This cover closes one end of an outdoor cleaning robot, 365 mm wide at the top. Depths are below its top edge and x is from its middle; the end leans in 13°, the sides 3°, down to 188 mm. The main cover offers M4 threads at x ±80, depth 10, and on each side 125 mm back, depth 10; seam strips offer more 185 mm back, depths 20 and 148, and the main cover's skirt starts 195.5 mm back. Handles with feet 21 mm wide stand at x ±108, with M6 screws at depths 22 and 139 and an M5 at 63; brackets directly behind take their 300 N. A flap 168 mm wide swings out through the end, up to depth 21, and everything below it must stay reachable. We need 500 a year, for rain and sun.

The cover keeps weather off and is pinched between handles and brackets, so it carries little itself. I take 1.5 mm 5052 sheet, laser cut, with two rolled corners and powder coat. One wrapped piece has no corner seam to leak or weld.

The corners have a 55 mm radius, which leaves the end flat where the handles' feet stand. The opening is 180 mm wide, 6 mm more than the flap on each side, and runs from the lower edge up to depth 19, which clears the raised flap by 2 mm. The band left above it holds the two end screws at x ±80, with almost 7 mm of metal under each hole.

The sides stop 195 mm back, half a millimetre short of the main skirt. All holes are plain clearance holes, since the threads lie in the neighbours. The upper rear corners have a notch of 14 by 4 mm.

CAD program (CadQuery, mm):

```python
"""Near cover. Its top edge lies at z = 280, so a depth below that edge is 280 - z; y runs back from the end's top edge."""

from math import cos, radians, sin, tan
import cadquery as cq

WIDTH = 365
HEIGHT = 280
TOP = HEIGHT
SKIRT_Z = 92
SHEET = 1.5
SKIRT_LEAN, END_LEAN, CORNER_R = 3, 13, 55
SEAM = 195
TAB_HOLE = 10
END_SCREW_X = 80
SIDE_SCREW_Y = 125
WINDOW_X, WINDOW_Z = 90, 261
FOLD_NOTCH = (14, 4)
LAP_SCREW = 10
LAP_NEAR_Z = (260, 132)
HANDLE_Z = 258
HANDLE_PITCH = 120
FACE_SCREW_Z = 217  # behind each handle's grip, a screw holds the end cover to the bracket
CLEAR = {3: 3.4, 4: 4.5, 5: 5.5, 6: 6.6}
RAIL_X = 108
SIDES = (-1, 1)


def on_end(x, z):
    """On the outside of the near end face: z points out, y up the face."""
    out = (0, -cos(radians(END_LEAN)), -sin(radians(END_LEAN)))
    return cq.Workplane(cq.Plane((x, (TOP - z) * tan(radians(END_LEAN)), z), (1, 0, 0), out))


def on_skirt(side, y, z):
    """On the outside of a skirt: z points out, y up the face."""
    out = (side * cos(radians(SKIRT_LEAN)), 0, -sin(radians(SKIRT_LEAN)))
    x = side * (WIDTH / 2 - (TOP - z) * tan(radians(SKIRT_LEAN)))
    return cq.Workplane(cq.Plane((x, y, z), (0, side, 0), out))


def window(place, width, height, radius, depth):
    outline = cq.Sketch().rect(width, height).vertices().fillet(radius)
    return place.placeSketch(outline).extrude(depth, both=True)


HANDLE_MID = HANDLE_Z - HANDLE_PITCH / 2 * cos(radians(END_LEAN))


def end_wrap():
    """An end cover: end face, rolled corners and sides, leaning in toward the bottom."""
    drop = TOP - SKIRT_Z
    foot_x = WIDTH / 2 - drop * tan(radians(SKIRT_LEAN))
    foot_y = drop * tan(radians(END_LEAN))
    side_profile = (
        cq.Workplane("YZ")
        .polyline([(0, TOP), (SEAM, TOP), (SEAM, SKIRT_Z), (foot_y, SKIRT_Z)])
        .close()
        .extrude(WIDTH, both=True)
    )
    block = (
        cq.Workplane("XZ")
        .polyline([(-WIDTH / 2, TOP), (WIDTH / 2, TOP), (foot_x, SKIRT_Z), (-foot_x, SKIRT_Z)])
        .close()
        .extrude(-SEAM)
        .intersect(side_profile)
        .faces("<Y")
        .edges("not |X")
        .fillet(CORNER_R)
    )
    # the sheet's edges stay square to its faces
    walls = [
        cq.Solid.makeSolid(face.thicken(-SHEET).Shells()[0])
        for face in block.faces("not (|Z or >Y)").vals()
    ]
    return cq.Workplane(obj=walls[0].fuse(*walls[1:]).clean())


part = end_wrap()

part = part.cut(
    window(on_end(0, WINDOW_Z / 2), 2 * WINDOW_X, WINDOW_Z / cos(radians(END_LEAN)), 4, 2 * SHEET)
)

for side in SIDES:
    part = part.cut(window(on_skirt(side, SEAM, TOP), 2 * FOLD_NOTCH[0], 2 * FOLD_NOTCH[1], 1, 2 * SHEET))
    screws = [(SIDE_SCREW_Y, TOP - TAB_HOLE)] + [(SEAM - LAP_SCREW, z) for z in LAP_NEAR_Z]
    for y, z in screws:
        part = part.cut(on_skirt(side, y, z).circle(CLEAR[4] / 2).extrude(2 * SHEET, both=True))

part = (
    part.cut(
        on_end(0, TOP - TAB_HOLE)
        .pushPoints([(side * END_SCREW_X, 0) for side in SIDES])
        .circle(CLEAR[4] / 2)
        .extrude(2 * SHEET, both=True)
    )
    .cut(
        on_end(0, HANDLE_MID)
        .rarray(2 * RAIL_X, HANDLE_PITCH, 2, 2)
        .circle(CLEAR[6] / 2)
        .extrude(2 * SHEET, both=True)
    )
    .cut(
        on_end(0, FACE_SCREW_Z)
        .pushPoints([(side * RAIL_X, 0) for side in SIDES])
        .circle(CLEAR[5] / 2)
        .extrude(2 * SHEET, both=True)
    )
)

result = part
```
